In a robot wrist's tilt joint, a fixed ring clamps the gear's bearing from the housing side, seals the joint and stops the tilt. Sizes in mm; z runs along the tilt axis from the wrist centre.

Requirements:
- Bearing outer ring, Ø78, rests on it at z = 32. The support's hub, bore Ø78, faces it at z = 30.5.
- Twelve M3 screws on Ø72, every 30° from 15°, reach z = 26 and pull 3.5 kN each. Two M2.5 at 120° and 240°; a Ø3 pin at 150°, 5 deep.
- A Ø60 bearing ring turns inside. Its lip seal is 60 × 66 × 4.
- The turning housing's face is at z = 24. Its curved slot, radius 33.5, is 4.6 wide with its floor at z = 12.5.
- At ±121° a buffer in that slot, z = 16.5 to 23.7, must be met 9.9° from the rear line, with 660 N. After 3.5 mm more the slot's solid end is met, z = 12.5 to 16.5. An emergency stop puts 123 N m on the joint.
- Outside no larger than Ø80.8 near the housing.

Threads for twelve highly loaded M3 screws and a stop lug have to share one narrow ring, so it is steel: 42CrMo4, quenched and tempered to a yield of at least 650 MPa, turned from tube and blackened. The tube is bought in that state, so no heat treatment warps the ring after turning, and the threads are tapped in the tempered steel.

The ring is 80 mm outside and starts at z = 24.4, 0.4 mm off the housing. Its collar ends at z = 30.1, also 0.4 mm short of the hub, so the screws clamp the bearing and not the collar. Above it a 77.97 mm register enters the hub's bore. The seal sits in a 66 mm seat, 4 mm deep. That leaves 1.5 mm of metal on each side of the M3 threads, which engage over 6 mm.

The lug is what remains of a turned collar after milling. It is 3.8 mm thick, 0.4 mm clear on each side of the slot, 11.6 mm long and reaches z = 13. With its rounded ends its section modulus is 73 mm³. The buffer's 660 N acts 4.3 mm from its root: 660 × 4.3 / 73 = 39 MPa.

The choice of steel comes from the slot's solid end, which the lug meets 9.65 mm from its root once the buffer is pressed in. A push of 123 N m is 3,670 N at radius 33.5, of which the buffer takes 660 N and the end 3,010 N: (660 × 4.3 + 3,010 × 9.65) / 73 = 437 MPa. C45 yields at about 340 MPa, 97 MPa too little, and its lug would stay bent. The tempered 42CrMo4 holds, with a factor of 650 / 437 = 1.5. This sum does not cover a run into the stop at full speed.

CAD program (CadQuery, mm):

```python
"""Joint ring: steel 42CrMo4, quenched and tempered to a yield of at least 650 MPa for the stop lug, blackened."""

import math
import cadquery as cq

EDGE = 0.3  # lead-in on turned edges
SLIP = 0.03  # off a spigot or a sliding seat
PRESS = 0.02
DRILL_POINT = 0.3  # height of a 118 degree point, in diameters
REAM = 0.2  # what a reamer takes
DOWEL_D = 3
DOWEL_TIGHT = DOWEL_D - PRESS
TWELVE = [15 + 30 * k for k in range(12)]  # angles of the gears' screws
SPLINE5_D = 60
OUTER5_Z = 32
UNIT5_D = 78
UNIT5_PCD = 72
CLOCK_PIN = [150]
CLOCK_PIN_DEPTH = 5
STACK_SCREWS = [120, 240]  # keep the gear shut while the support is off; tightened inside a centring ring
RING_D, RING_Z, RING_END, RING_BORE = 80, 24.4, 30.1, 61.5
SEAL5 = (SPLINE5_D, 66, 4)
STOP_R, LUG_W, LUG_ANGLE, LUG_Z = 33.5, 3.8, 12, 13  # the angle is between the centres of its round ends
TRACK_W = 4.6


def polar(r, angle):
    return r * math.cos(math.radians(angle)), r * math.sin(math.radians(angle))


def circle_of(pcd, angles):
    return [polar(pcd / 2, a) for a in angles]


def round_body(points):
    return cq.Workplane("XZ").polyline(points).close().revolve(360, (0, 0, 0), (0, 1, 0))


def pilot_drill(d):
    """The drill that goes before a reamer."""
    return round(d - REAM, 1)


def reamed_hole(d, depth, point=DRILL_POINT):
    pilot = pilot_drill(d)
    return round_body([
        (0, 0),
        (d / 2, 0),
        (d / 2, -depth),
        (pilot / 2, -depth),
        (pilot / 2, -depth - 1),
        (0, -depth - 1 - point * pilot),
    ])


def joint_ring():
    rim, spigot = RING_D / 2, (UNIT5_D - SLIP) / 2
    bore, seal, seat = RING_BORE / 2, SEAL5[1] / 2, OUTER5_Z - SEAL5[2]
    return round_body([
        (bore, RING_Z),
        (rim - EDGE, RING_Z),
        (rim, RING_Z + EDGE),
        (rim, RING_END - EDGE),
        (rim - EDGE, RING_END),
        (spigot, RING_END),
        (spigot, OUTER5_Z - EDGE),
        (spigot - EDGE, OUTER5_Z),
        (seal + EDGE, OUTER5_Z),
        (seal, OUTER5_Z - EDGE),
        (seal, seat),
        (bore + EDGE, seat),
        (bore, seat - EDGE),
    ])


def stop_lug():
    """A curved slot's outline round the rear (-x) side, with its flanks turned down to the lug's width."""
    angle = 180 - LUG_ANGLE / 2
    inner, outer = STOP_R - TRACK_W / 2, STOP_R + TRACK_W / 2
    height = RING_Z - LUG_Z
    slot = (
        cq.Workplane("XY", origin=(0, 0, LUG_Z))
        .moveTo(*polar(outer, angle))
        .threePointArc((-outer, 0), polar(outer, -angle))
        .tangentArcPoint(polar(inner, -angle), relative=False)
        .threePointArc((-inner, 0), polar(inner, angle))
        .tangentArcPoint(polar(outer, angle), relative=False)
        .close()
        .extrude(height)
    )
    flanks = (
        cq.Workplane("XY", origin=(0, 0, LUG_Z))
        .circle(STOP_R + LUG_W / 2)
        .circle(STOP_R - LUG_W / 2)
        .extrude(height)
    )
    return slot.intersect(flanks)


top = cq.Workplane("XY", origin=(0, 0, OUTER5_Z))

ring = (
    joint_ring()
    .union(stop_lug())
    .copyWorkplane(top)
    .pushPoints(circle_of(UNIT5_PCD, TWELVE))
    .hole(3)
    .copyWorkplane(top)
    .pushPoints(circle_of(UNIT5_PCD, STACK_SCREWS))
    .hole(2.5)
)
for x, y in circle_of(UNIT5_PCD, CLOCK_PIN):
    ring = ring.cut(reamed_hole(DOWEL_TIGHT, CLOCK_PIN_DEPTH).translate((x, y, OUTER5_Z)))

result = ring
```
